The slewing deck of our training excavator is a 10 mm plate that lies on two square steel tubes, 40 mm high with 2 mm walls. Four M8 bolts hold it, each passing down through deck and tube to a nut underneath. Tightening would dent the tube, so I need a part inside it that takes the clamping force from wall to wall.

Taking the tube's lower face as zero, its upper face lies at 40 mm. Both walls are drilled 15 mm, in line. Each bolt pulls with up to 15 kN. The part goes in after the frame is welded, must stay there when the bolt is out, and is painted with the frame. We need 160 a year.

The force has to go past the thin walls, so the part is a plain sleeve exactly as long as the tube is high, 40 mm. Its ends then lie flush; the deck bears on the upper one directly, and the nut on the lower one through a washer.

The 15 mm holes set the outside: 14.8 mm slips in by hand and leaves a gap small enough to weld over. The weld is ground flush with the tube, or the deck and the washer would stand on its bead. The bore is 9 mm, the usual clearance for M8. With 0.3 mm chamfers, the deck bears on a ring from 9.6 to 14.2 mm, or 86 mm². At 15 kN that is 174 MPa, below the 235 MPa yield of S235, so plain weldable steel will do. The nut is smaller: its bearing face may be only 11.6 mm across, and alone it would press the sleeve's end with up to 450 MPa, nearly twice the yield. So a plain M8 washer, 1.6 mm thick, must go under each nut; it spreads the force over the whole ring, at 174 MPa again, and the 65 mm bolts are long enough for it. The sleeve is turned and drilled from bar, which gives square ends and the right length in one setting.

The part in FreeCAD (millimetres):

```python
"""Bearer sleeve."""

import FreeCAD as App
import Part
from FreeCAD import Vector

CLEAR = {3: 3.4, 4: 4.5, 5: 5.5, 6: 6.6, 8: 9.0, 10: 11.0, 12: 13.5}  # ISO 273 medium
TUBE = 40
SLEEVE_D = 14.8
BUSH_EDGE = 0.3


def half_section(corners):
    """Corners (r, z), to be revolved about z."""
    points = [Vector(r, 0, z) for r, z in corners]
    return Part.Face(Part.makePolygon(points + points[:1]))


def sleeve_section(bore, od, z0, z1, edge):
    r, q = bore / 2, od / 2
    return half_section([(r + edge, z0), (q - edge, z0), (q, z0 + edge), (q, z1 - edge), (q - edge, z1), (r + edge, z1), (r, z1 - edge), (r, z0 + edge)])


bore = CLEAR[8]
od = SLEEVE_D
length = TUBE
edge = BUSH_EDGE

result = sleeve_section(bore, od, 0, length, edge).revolve(Vector(0, 0, 0), Vector(0, 0, 1), 360)
Part.show(result)
```
